One vertical plate carries a press head on two linear rails; 120 a year. Datum: the rail blocks' mounting faces y = 0, front positive; x from the middle; z from mid-height.

- Four blocks, 32 wide, 42 long, at x = ±45, z = ±44; M3, 25 across by 20 along. The left pair locates sideways on its inner edges.
- Drive arm behind, 44 wide, 28 high: M5 at x = ±15, z = ±7.
- Side plates on both edges, x = ±69: M5 at z = -44, -20, 4, dowels 4 mm at z = -60, 17, all at y = 6.
- Home switch in front: M3 at x = ±9.5, z = 16. Switch flag behind: M3 at x = 9.5, z = 45.5 and 54.5.
- One 3 mm sensor lead crosses near x = -16, z = 48.
- Load: 1,400 N vertical, driven 48.5 mm behind the blocks' faces, resisted 60 mm in front.

The offset force wants to tip the plate: 1,400 × 108.5/88 = 1,726 N on each pair of blocks. A flat 6061 plate, milled on both sides and anodised, takes this with its front and rear mounting faces parallel.

It is 138 x 132 x 12 mm. Twelve millimetres puts the edge screws and dowels in the middle of the thickness, with 3.5 mm beside the M5 threads. A 44 x 34 mm window lies below the arm. At its upper edge, 22 mm from the lower blocks' middle, the remaining 94 x 12 mm section sees 1,726 × 22/2,256 = 17 MPa.

Block and arm screws go in from the front, with their heads counterbored. Two dowels at x = -27 stand against the left blocks' inner edges and set the plate sideways; the right blocks follow their rail. The lead's hole is 12 mm, chamfered on both sides. The edge holes are drilled in a jig.

The model, in FreeCAD:

```python
"""Carriage. Its front face lies on y = 0, and y points to the rear: the brief's datum is y = 12 here, and its mid-height z = 388."""

import FreeCAD as App
import Part
from FreeCAD import Vector

FRONT = Vector(0, -1, 0)
REAR = Vector(0, 1, 0)


def grid(xs, ys):
    return [(x, y) for x in xs for y in ys]


def both(size, about=0):
    return about - size, about + size


def row(count, pitch, about=0):
    return [about + (k - (count - 1) / 2) * pitch for k in range(count)]


PITCH = {3: 0.5, 4: 0.7, 5: 0.8, 6: 1}
CLEAR = {3: 3.4, 4: 4.5, 5: 5.5, 6: 6.6}
COUNTERBORE = {3: 6.5, 4: 8, 5: 10, 6: 11}
DOWEL_D = 4
DOWEL_IN = 6
LEAD_IN = 0.5
P_DOWN = 10
P_UP = 30
RAIL_15 = dict(wide=32, along=20, across=25)
SWITCH_P = 19
FLAG_L = 16
FLAG_HOLES = grid([9.5], both(4.5))
FLAG_LEAD = FLAG_L / 2 - 1  # from the flag's middle to the beam, at the end of travel
Z_RAIL_X = 45
Z_BLOCK_PITCH = 88
CARRIAGE_W, CARRIAGE_T, CARRIAGE_H, CARRIAGE_MID = 138, 12, 132, 388
Z_BLOCKS = grid(both(Z_RAIL_X), both(Z_BLOCK_PITCH / 2, CARRIAGE_MID))
Z_BLOCK_SCREWS = [p for x, z in Z_BLOCKS for p in grid(both(RAIL_15["across"] / 2, x), both(RAIL_15["along"] / 2, z))]
Z_STOPS = grid([(RAIL_15["wide"] + DOWEL_D) / 2 - Z_RAIL_X], both(Z_BLOCK_PITCH / 2, CARRIAGE_MID))  # dowels that are pushed against the left blocks
ARM_SCREWS = grid(both(15), both(7))
Z_FLAG_Z = 438
CARRIAGE_PORT, CARRIAGE_PORT_D = (-16, 436), 12  # for the rest sensor's lead
HEAD_Z = 217
BLOCK_H = 53
BLOCK_TOP = HEAD_Z + BLOCK_H
SEAL_PLATE_T = 4
PISTON_PLATE_T = 9
RETAINER_T = 10
PISTON_PLATE_Z = BLOCK_TOP + SEAL_PLATE_T + 3 + P_DOWN  # it stops on the heads of the seal plate's screws
RETAINER_Z = PISTON_PLATE_Z + PISTON_PLATE_T
PILLAR_L = 58
PILLAR_IN = 2.5
CROSSHEAD_Z = RETAINER_Z + RETAINER_T + PILLAR_L - 2 * PILLAR_IN
CROSSHEAD_T = 16
P_FLAG_Z = CROSSHEAD_Z + CROSSHEAD_T / 2
P_SWITCH_Z = P_FLAG_Z + P_UP + FLAG_LEAD
CHEEK_SCREWS_Z = row(3, 24, 368)
CHEEK_DOWELS_Z = (328, 405)


def at_y(spots, y):
    return [Vector(x, y, z) for x, z in spots]


def at_x(spots, x):
    return [Vector(x, y, z) for y, z in spots]


def mouths(points, face, d, lead):
    """Cones that chamfer the mouths of holes."""
    return [Part.makeCone(d / 2 + lead, d / 2, lead, p, face * -1) for p in points]


def holes(points, face, *steps, lead=0):
    """Stepped holes, each step a (diameter, depth), into a face that looks along face; lead chamfers the mouth."""
    tools, last = mouths(points, face, steps[0][0], lead) if lead > 0 else [], lead
    for d, depth in steps:
        tools += [Part.makeCylinder(d / 2, depth - last, p - face * last, face * -1) for p in points]
        last = depth
    return tools


def tapped(points, face, m, depth):
    """Blind threads; the core hole runs on for two and a half pitches."""
    return holes(points, face, (m, depth), (m - PITCH[m], depth + 2.5 * PITCH[m]))


def bored(points, face, *steps):
    """Seats and pilots, with a lead-in."""
    return holes(points, face, *steps, lead=LEAD_IN)


def dowel_holes(points, face):
    """Blind holes for dowels."""
    return bored(points, face, (DOWEL_D, DOWEL_IN + 1), (DOWEL_D - 0.2, DOWEL_IN + 2))


def counterbored(points, face, m, through, sink):
    return holes(points, face, (COUNTERBORE[m], sink), (CLEAR[m], through))


def pocket(x, z, length, width, radius, depth):
    """A pocket with round corners, sunk from the front face."""
    body = Part.makeBox(length, depth, width, Vector(x - length / 2, 0, z - width / 2))
    corners = [e for e in body.Edges if e.BoundBox.YLength > depth / 2]
    return body.makeFillet(radius, corners)


plate = Part.makeBox(CARRIAGE_W, CARRIAGE_T, CARRIAGE_H, Vector(-CARRIAGE_W / 2, 0, CARRIAGE_MID - CARRIAGE_H / 2))
cuts = [pocket(0, CARRIAGE_MID - 39, 44, 34, 8, CARRIAGE_T)]
cuts += counterbored(at_y(Z_BLOCK_SCREWS, 0), FRONT, 3, CARRIAGE_T, 3.5)
cuts += counterbored([Vector(x, 0, CARRIAGE_MID + z) for x, z in ARM_SCREWS], FRONT, 5, CARRIAGE_T, 5.5)
cuts += tapped(at_y(grid(both(SWITCH_P / 2), [P_SWITCH_Z]), 0), FRONT, 3, 6)
cuts += holes([Vector(u, CARRIAGE_T, Z_FLAG_Z + v) for u, v in FLAG_HOLES], REAR, (3, CARRIAGE_T))
cuts += dowel_holes(at_y(Z_STOPS, CARRIAGE_T), REAR)
# chamfered on both sides, for the lead
cuts += bored(at_y([CARRIAGE_PORT], 0), FRONT, (CARRIAGE_PORT_D, CARRIAGE_T - LEAD_IN))
cuts += mouths(at_y([CARRIAGE_PORT], CARRIAGE_T), REAR, CARRIAGE_PORT_D, LEAD_IN)
for side in (-1, 1):
    cuts += tapped(at_x(grid([CARRIAGE_T / 2], CHEEK_SCREWS_Z), side * CARRIAGE_W / 2), Vector(side, 0, 0), 5, 10)
    cuts += dowel_holes(at_x(grid([CARRIAGE_T / 2], CHEEK_DOWELS_Z), side * CARRIAGE_W / 2), Vector(side, 0, 0))

result = plate.cut(cuts)
Part.show(result)
```
